- Joins the hollow output of a worm gearbox to the hollow input of a second reducer on the same axis.
- Datum: the worm gearbox hub's face on the side of the second reducer.
- Worm gearbox: the hub runs 63 mm away from the datum, open at both ends.
- Second reducer: its hub's face lies 15.5 mm from the datum on the other side, and its bore is 23 mm deep.
- Both bores are 14 mm, with keyways 5 mm wide and 2.3 mm deep.
- The shaft must stay fixed to the worm gearbox and slide out of the second reducer when the gearbox is removed.
- Room between the hubs: a 40 mm bore.
- Torque: 12 N·m either way, limited by a clutch.
- Enclosed; 100 a year.

Since the shaft must leave with the worm gearbox, it is clamped there and only slides into the other unit. A 20 mm collar rests against the gearbox hub. From it the shaft runs 62.5 mm through the 63 mm hub, so a washer and M5 screw at the far end pull the hub and collar together.

The collar is 8 mm wide and keeps 7.5 mm clear of the second reducer, which therefore gets no end thrust. The other journal is 28 mm long, enters that bore by 20.5 mm and stops 2.5 mm before its end.

Both journals are 13.98 mm in diameter, turned from 303 bar. Each has a slot 3 mm deep for a 5 x 5 x 20 mm key. At 12 N·m a key carries 12,000 / 7 = 1,714 N, or 57 MPa on its 15 x 2 mm side. The plain shaft sees 22 MPa in torsion, before the effect of the keyway.

The part in CadQuery (millimetres):

```python
"""Coupling shaft. The collar's top face, at z = 0, is drawn against the worm gearbox's hub, which lies toward +z."""

import cadquery as cq

PITCH = {3: 0.5, 4: 0.7, 5: 0.8, 6: 1.0, 8: 1.25}
LEAD = 0.5
FIT = 0.02
KEY_L = 20
WORM_BORE = 14
KEY = 5
KEY_SHAFT = 3
SHAFT_COLLAR_D, SHAFT_COLLAR, SHAFT_IN, SHAFT_OUT, SHAFT_TAP, SHAFT_DRILL = 20, 8, 28, 62.5, 13, 16
SHAFT_KEYS = (-SHAFT_COLLAR - SHAFT_IN + 12, 31)  # middles of the key slots, from the collar's top face


shaft = (
    cq.Workplane("XY", origin=(0, 0, -SHAFT_COLLAR - SHAFT_IN))
    .circle((WORM_BORE - FIT) / 2)
    .extrude(SHAFT_COLLAR + SHAFT_IN + SHAFT_OUT)
    .edges("%CIRCLE")
    .chamfer(LEAD)
)
collar = cq.Workplane("XY").circle(SHAFT_COLLAR_D / 2).extrude(-SHAFT_COLLAR)
key_slots = (
    cq.Workplane("YZ", origin=(WORM_BORE / 2 - KEY_SHAFT, 0, 0))
    .pushPoints([(0, z) for z in SHAFT_KEYS])
    .slot2D(KEY_L, KEY, 90)
    .extrude(KEY_SHAFT)
)
shaft = shaft.union(collar).cut(key_slots)
shaft = (
    shaft.copyWorkplane(cq.Workplane("XY", origin=(0, 0, SHAFT_OUT)))
    .cboreHole(5 - PITCH[5], 5, SHAFT_TAP, SHAFT_DRILL)
)

result = shaft
```
